A 288 kg battery rolls into a bay 315 mm long, between two bulkheads, and 784 mm wide, between two walls; design the floor under it. Four rollers, 40 mm in diameter and 270 mm long, lie lengthwise in the middle of the bay with their axes 158 mm above the ground, at ±95 and ±285 mm from the centre line; they are fitted from below and must carry the battery clear of the floor. A mast tie outside the rear bulkhead, between 168 and 288 mm high, pushes into the bay with up to 21.5 kN, half of it at each mast rail, 293 to 343 mm from the centre line, and two hose unions, 125 mm high, ±372 mm from the centre line and 9 to 21 mm in from that bulkhead, need a spanner from above. Yearly need: 200.

The rollers carry the battery, so the floor is mainly a strut between the bulkheads. Its top lies at 175 mm, 3 mm below the rollers' crowns, and 8 mm of S355 puts it level with the lower edge of the mast tie, where the push comes in. Four slots of 278 × 44 mm let the rollers rise through from below, with 4 mm of air at the sides and the ends. Two windows of 102 × 62 mm, which start 8 mm in from the rear bulkhead, let a spanner down to the hose unions. If they started 15 mm in, they would uncover only 6 of the unions' 12 mm; from 8 mm in, the spanner can grip the unions over their full length, and a strip is left for the weld to the bulkhead.

Across slots and windows, 784 − 4 × 44 − 2 × 62 = 484 mm of width is left. Spread evenly, the push makes 21,500 / (484 × 8) = 5.6 MPa there. It comes in at the mast rails, though, right at the outer slots and the windows. If the 13 mm strip between slot and window took one rail's half alone, it would see 10,750 / (13 × 8) = 103 MPa, under a third of the 355 MPa at which S355 yields, so the openings cost nothing that matters. The plate is laser-cut complete and welded in along its edges.

The model, in FreeCAD:

```python
"""Bay floor. z = 0 is its top face, 175 above the ground; y = 0 is the centre line, and the rear bulkhead stands at x = -220."""

import FreeCAD as App
import Part
from FreeCAD import Vector

SIDES = (-1, 1)
HALF, WALL = 400, 8
INSIDE = HALF - WALL
BULKHEAD_T = 10
REAR_BULKHEAD = -220
FRONT_BULKHEAD = -545
UNION_WINDOW = ((-330, -228), (320, 382))  # the hose unions begin at x = -229
BAY_X = (FRONT_BULKHEAD + BULKHEAD_T + REAR_BULKHEAD) / 2
BED_D = 40
BED_L = 270
BED_YS = (-285, -95, 95, 285)


def panel(xs, ys, r=0):
    """Returns a plate between two x and two y, its top at z = 0 and its corners rounded by r."""
    w, h = abs(xs[1] - xs[0]), abs(ys[1] - ys[0])
    plate = Part.makeBox(w, h, WALL, Vector(min(xs), min(ys), -WALL))
    if r:
        corners = [e for e in plate.Edges if abs(e.CenterOfMass.z + WALL / 2) < 1e-6]
        plate = plate.makeFillet(r, corners)
    return plate


floor = panel((FRONT_BULKHEAD + BULKHEAD_T, REAR_BULKHEAD), (-INSIDE, INSIDE))

w, h = BED_L + 8, BED_D + 4
for y in BED_YS:
    floor = floor.cut(panel((BAY_X - w / 2, BAY_X + w / 2), (y - h / 2, y + h / 2), 4))
for side in SIDES:
    floor = floor.cut(panel(UNION_WINDOW[0], [side * y for y in UNION_WINDOW[1]], 10))

result = floor
Part.show(result)
```
